- Four pegs keep a loose vee block from sliding off a press's bed. The block can be used either way up, so each peg must work from either face.
- The block's base is 40 mm thick, with a 14.5 mm through hole for each peg.
- At mid-thickness a sprung 6 mm ball presses sideways on the peg with about 13 N.
- In use the peg stands out of the lower face, beside a bed bar 20 mm deep, and must not reach below that bar. It must not stand above the upper face.
- It is pushed through by hand and must not drop out when the block is lifted.
- Load: hand forces only. Oily workshop.
- 4,000 a year.

At 55 mm the peg fills the 40 mm base and stands out by 15 mm, inside the 20 mm depth of the bed bar. Pushed through, it stands out by the same amount on the other side.

Two ring grooves mark these positions. Each has its middle 20 mm from one end, so one or the other faces the ball at mid-thickness. A groove 4 mm wide lets the 6 mm ball rest on both edges, 0.8 mm deep. The neck is 11 mm in diameter, so the ball never touches the bottom. The edges turn 13 N of spring force into about 12 N of hold, and the peg weighs 0.6 N.

With only hand loads, machining time settles the material: free-cutting 11SMnPb30 in 14 mm bright bar, its outside left as drawn. Both ends have 1 mm chamfers, and zinc plating keeps it sliding.

The model, in CadQuery:

```python
"""Peg. Two grooves: it is pushed through when the block is turned over."""

import cadquery as cq

VEE_BASE = 40
PEG_D = 14
PEG_L = 55
PEG_NECK = 11
PEG_GROOVE = 4


def groove(inner, outer, z, width):
    return (
        cq.Workplane("XY", origin=(0, 0, z))
        .circle(outer / 2)
        .circle(inner / 2)
        .extrude(width)
    )


def round_bar(d, start, end, edge=0.5):
    return (
        cq.Workplane("XY", origin=(0, 0, start))
        .circle(d / 2)
        .extrude(end - start)
        .edges("%CIRCLE")
        .chamfer(edge)
    )


peg = round_bar(PEG_D, 0, PEG_L, 1)
for z in (VEE_BASE / 2, PEG_L - VEE_BASE / 2):
    peg = peg.cut(groove(PEG_NECK, 2 * PEG_D, z - PEG_GROOVE / 2, PEG_GROOVE))

result = peg
```
